Between a fixed clamp and one that travels 100 mm above it, a telescope of three tubes keeps a pushed wick from buckling. Please design the loose tube in the middle; we need 10 a year.

Heights are from the fixed clamp's top face.

- Outer tube, fixed: bore 9.3 mm, with a lip of 8.3 mm bore from 45 to 48 mm.
- Inner tube, moving: 5 mm outside, with a collar 6.2 mm across at its lower end. The collar spans -4 to +1 mm with the clamp down and 96 to 101 mm with it up.
- Rest: a 90° cone, 9.6 mm wide at -6 mm.
- The moving clamp's underside comes down to 68 mm.

The inner tube must take this one along and never leave it, nor may this one leave the outer tube. Both neighbours are stainless steel. Everything runs dry, with lint about, and drops by its own weight.

Two stainless neighbours running dry decide the material: stainless on stainless can gall, so this tube is brass.

It needs a collar below, to stay in the outer tube, and a lip above, to be picked up. The collar is 9 mm across and 6 mm long, the tube 8 mm. The bore is 6.5 mm, and the 3 mm lip at the top has 5.3 mm. Each fit has 0.3 mm of play, so lint shouldn't jam it and its 11 g can still fall.

Length is a window. Resting in the cone, the tube starts at -6.6 mm. At 68 mm long it ends at 61.4 mm, 6.6 mm under the clamp. Fully raised, its collar stops 3 mm short of the outer lip, so the telescope never pulls tight.

The wall is only 0.75 mm. The outside is therefore turned first, against the tailstock, and the bore is drilled afterwards from below, up to the lip.

CAD program (build123d, mm):

```python
"""Middle tube. Rests in the fixed clamp's cone until the inner tube's collar takes it along.
Origin: the middle of its lower end, which at rest lies 6.6 mm under the fixed clamp's top face."""

from math import radians, tan
from typing import NamedTuple
from build123d import *

UP = (0, 0, 1)
DOWN = (0, 0, -1)
STANDING = (Align.CENTER, Align.CENTER, Align.MIN)
LEAD_IN = 0.5
SMALL_EDGE = 0.3
FEED_TUBE_D = 5
FEED_COLLAR_D = 6.2
MIDDLE_D, MIDDLE_L, MIDDLE_COLLAR_D, MIDDLE_COLLAR_L = 8, 68, 9, 6
LIP_L = 3
TUBE_PLAY = 0.3


class Outline(BaseSketchObject):
    """A polygon of corners (u, v) or (u, v, radius)."""

    def __init__(self, corners, mode=Mode.ADD):
        face = Face(Wire.make_polygon([corner[:2] for corner in corners]))
        for u, v, *radius in corners:
            if radius:
                face = face.fillet_2d(radius[0], [face.vertices().sort_by_distance((u, v, 0))[0]])
        super().__init__(face, mode=mode)


class Holes(NamedTuple):
    """Like holes, which start at spots on a face and run along way."""
    name: str
    way: tuple
    spots: list
    d: float
    depth: float
    end: str = "through"  # or "point", "flat"
    tap: float = 0
    tap_depth: float = 0
    counterbore: tuple = ()
    countersink: float = 0
    ream: bool = False


def drill(*patterns):
    for h in patterns:
        with Locations(*[Plane(spot, z_dir=h.way) for spot in h.spots]):
            Cylinder(h.d / 2, h.depth, align=STANDING, mode=Mode.SUBTRACT)
            if h.end == "point":
                with Locations((0, 0, h.depth)):
                    Cone(h.d / 2, 0, h.d / 2 / tan(radians(59)), align=STANDING, mode=Mode.SUBTRACT)
            if h.tap:
                Cylinder(h.tap / 2, h.tap_depth, align=STANDING, mode=Mode.SUBTRACT)
            if h.counterbore:
                Cylinder(h.counterbore[0] / 2, h.counterbore[1], align=STANDING, mode=Mode.SUBTRACT)
            if h.countersink:
                Cone(h.countersink / 2, 0, h.countersink / 2, align=STANDING, mode=Mode.SUBTRACT)


def turn(profile, mode=Mode.ADD):
    """Revolves a half section of (radius, z) about Z."""
    with BuildSketch(Plane.XZ) as section:
        Outline(profile)
    revolve(section.sketch, Axis.Z, mode=mode)


def barrel(d, z0, z1, edge=LEAD_IN):
    """The outside of a turned length, chamfered at both ends."""
    return [(d / 2 - edge, z0), (d / 2, z0 + edge), (d / 2, z1 - edge), (d / 2 - edge, z1)]


def lipped(collar, inner, z0, z1):
    """The bore of a telescope's tube, for the next one's collar, and the lip that holds it in."""
    return [Holes("bore", UP, [(0, 0, z0)], collar + TUBE_PLAY, z1 - z0 - LIP_L, "flat"), Holes("lip", DOWN, [(0, 0, z1)], inner + TUBE_PLAY, LIP_L)]


MIDDLE_HOLES = lipped(FEED_COLLAR_D, FEED_TUBE_D, 0, MIDDLE_L)
MIDDLE_PROFILE = [(MIDDLE_COLLAR_D / 2, MIDDLE_COLLAR_L), (MIDDLE_D / 2, MIDDLE_COLLAR_L), *barrel(MIDDLE_D, 0, MIDDLE_L)[2:]]

with BuildPart() as tube:
    turn([(0, 0), *barrel(MIDDLE_COLLAR_D, 0, MIDDLE_L, SMALL_EDGE)[:2], *MIDDLE_PROFILE, (0, MIDDLE_L)])
    drill(*MIDDLE_HOLES)

result = tube.part
```
